An e-bike's battery pack shows its charge on lamps for as long as the rider presses a key in the side of the case. This part is that key. It passes the press to a switch inside and closes the opening in the wall.

- The window in the PC-ABS wall is 5.5 mm square. Measure from the wall's inner face, on the window's axis.
- The outer face lies 4.1 mm outward. The rider must feel the key there and close the switch with a fingertip.
- The switch's plunger is 3.5 mm across, on the axis, with its tip 1.35 mm inward. It takes 1.6 N, moves 0.25 mm and springs back by itself. At rest nothing may press on it.
- On the inner face, a guide for the circuit board stands 4.4 mm to one side of the axis. Above and below, 7 mm are free.
- Rain, road spray and hosing must stay out, to IP65, pressed or not.
- 30,000 a year.

The key has to move and the opening has to stay shut, so I make key, web and rim as one piece of pressed chloroprene. It stands weather and takes common adhesives, which silicone resists. The rim is glued to the wall's inner face. The board guide limits it to 8.5 mm across, which leaves 0.9 mm of rim at the sides; above and below there is room, so it is 10.5 mm high with 1.9 mm of rim.

The back lies 1 mm inward of the wall's inner face, 0.35 mm short of the plunger, so the switch rests unloaded. Full travel is 0.35 + 0.25 = 0.6 mm. The key stands 0.6 mm proud, so the finger reaches the panel only as the stroke ends.

The web is 0.3 mm thick and 0.8 mm wide. At full travel it stretches to √(0.8² + 0.6²) = 1.0 mm, 25% more, which rubber bears easily. It sits at the back, 0.7 mm clear of the glued face. The key is 5.1 mm square at its foot and tapers by 1 degree a side, so it runs free in the window and leaves the mould.

The part in CadQuery (millimetres):

```python
"""Button. A rubber key that hangs on a thin web; the rim round the web is glued to the wall."""

import cadquery as cq

DRAFT = 1
HALF = 47
RIM = 3.6
PANEL_Y = 47.5
BUTTON = 5.5
BUTTON_FLANGE = 1
BUTTON_WEB = 0.3


def sheet(length, width, thickness, corner=2):
    """A flat piece with round corners."""
    return cq.Workplane("XY").rect(length, width).extrude(thickness).edges("|Z").fillet(corner)


key = (
    cq.Workplane("XY", origin=(0, 0, -BUTTON_FLANGE))
    .placeSketch(cq.Sketch().rect(BUTTON - 0.4, BUTTON - 0.4).vertices().fillet(0.8))
    .extrude(PANEL_Y - HALF + RIM + BUTTON_FLANGE + 0.6, taper=DRAFT)
)

button = (
    sheet(BUTTON + 3, BUTTON + 5, -BUTTON_FLANGE, 1)
    .cut(sheet(BUTTON + 1.2, BUTTON + 1.2, BUTTON_WEB - BUTTON_FLANGE, 1.6))
    .union(key)
    .faces(">Z")
    .edges()
    .fillet(0.4)
)

result = button
```
